- End buffer at the bottom of an electric cylinder's travel. It rides under the ball nut and lands on a flat steel ring.
- Worst case: 1,200 kg arriving at 125 mm/s with no braking, about 135 J with the drive's turning parts (estimate).
- Nut flange: 78.5 mm across, flats 62 mm apart. Six M8 cap heads, 13 mm across and 8 mm high, hang from it on a 65 mm circle at 0, 45, 135, 180, 225 and 315° from the line parallel to the flats.
- Inside: a turning screw of 32 mm, and at the landing a turning collar of 38 mm.
- Outside: the barrel's 80 mm bore, and a fixed key facing one of the flats, its inner face 33.1 mm off the axis.
- Space from the flange to the landing ring at the end of travel: 16 mm.
- Greasy. 300 a year.

The buffer must give way by several millimetres and come back, so it is TPU, 55 Shore D. The outline is flat and the same all through, and is milled from plate with no mould to buy.

It fills the 16 mm of space. The screw heads take 8 mm of that, so a 6.8 mm squeeze still leaves 1.2 mm before steel meets steel. I estimate 135 J at about 44 kN for that squeeze.

Outside it is 72 mm, which leaves 4 mm to the barrel for bulging, with the nut's 62 mm flats to clear the key. The 46 mm bore clears the turning collar by 4 mm all round and the screw by 7 mm, and leaves 3 mm of wall to the head holes.

A 40 mm bore would clear the collar by only 1 mm, too little room for the full squeeze, which would then be 6 mm. TPU keeps its volume, so from 16 down to 10 mm high that ring's mean section would grow by 60%, from about 1,930 to 3,080 mm². From the bore out to the barrel, less the screw heads and the key, there would be only about 3,070 mm². So the ring would press on the barrel and the key, which stand still, and its bore would close in on the turning collar and screw. With the 46 mm bore the section is about 1,520 mm², which is why 135 J takes the longer squeeze of about 6.8 mm. Where the rim bears on the barrel the squeeze is shorter and the force higher than estimated.

The wider bore still closes in. Squeezed by 6.8 mm, the ring's mean section is about 2,640 mm², and from that bore out to the barrel there is about 2,600 mm². But between bore and screw there is about 860 mm², where a 40 mm bore would leave 450 mm². These sums don't show how far the bore closes, so a first ring must be tried: on its nut flange and screw heads, in a piece of barrel with its key, pressed by 6.8 mm onto a flat plate round a 32 mm bar. It must stay off the bar, and its foot outside the collar's 38 mm.

Six holes of 12.92 mm press over the 13 mm heads. They break out through the rim, but wrap past the middle of each head and so still grip. Adhesive on the nut's flange does the rest.

The part in build123d (millimetres):

```python
"""Lower stop ring."""

import math
from build123d import *

STOP_D, STOP_L = 72, 16
LOWER_STOP_BORE, STOP_GRIP = 46, 12.92  # the lower one rides under the nut, pushed over the heads of its screws and bonded to its flange; its bore leaves room to bulge
BORE = 80
NUT_FLATS = 62
NUT_PCD = 65
NUT_ANGLES = [0, 45, 135, 180, 225, 315]


def on_circle(d, angles):
    return [(d / 2 * math.cos(math.radians(a)), d / 2 * math.sin(math.radians(a))) for a in angles]


NUT_HOLES = on_circle(NUT_PCD, NUT_ANGLES)

with BuildPart() as ring:
    with BuildSketch():
        Circle(STOP_D / 2)
        Rectangle(BORE, NUT_FLATS, mode=Mode.INTERSECT)
        Circle(LOWER_STOP_BORE / 2, mode=Mode.SUBTRACT)
        with Locations(*NUT_HOLES):
            Circle(STOP_GRIP / 2, mode=Mode.SUBTRACT)
    extrude(amount=STOP_L)

result = ring.part
```
